- Carries heat from a transceiver chip to the zinc shell above it.
- Chip: 5 x 5 mm flat top, 0.55 W.
- Shell: a flat pedestal, 5.6 square, centred over the chip, 1.6 above it when closed.
- Temperature drop across the gap: 15 K at most, with the shell at up to 70 °C.
- It must also press the circuit board lightly down on its rails, without loading the chip's solder joints hard.
- Fitted by hand to the upturned shell before the board goes in; it has to stay there.
- 200,000 a year.

The gap is wide and varies with two castings and a board, so grease would not bridge it. A soft silicone sheet with ceramic filler does, and its own tack holds it to the pedestal.

Stock 2.0 sheet is squeezed to 1.6, or 20%. That keeps it in contact through the tolerances and gives the light push that the board needs.

At 3 W/mK over the chip's 25 mm², the drop is 0.55 x 0.0016/(3 x 25e-6) = 12 K, inside the 15 K. A larger pad would gain little, since heat enters only over the chip. So it is 5 x 5 with 0.5 corner radii, cut from sheet on a steel-rule die.

The part in OpenSCAD (millimetres):

```openscad
// Thermal pad.

$fn = 96;

CHIP_W = 5.0;
PAD_T = 2.0;
PAD_R = 0.5;

linear_extrude(height = PAD_T)
    offset(r = PAD_R)
        square(CHIP_W - 2 * PAD_R, center = true);
```
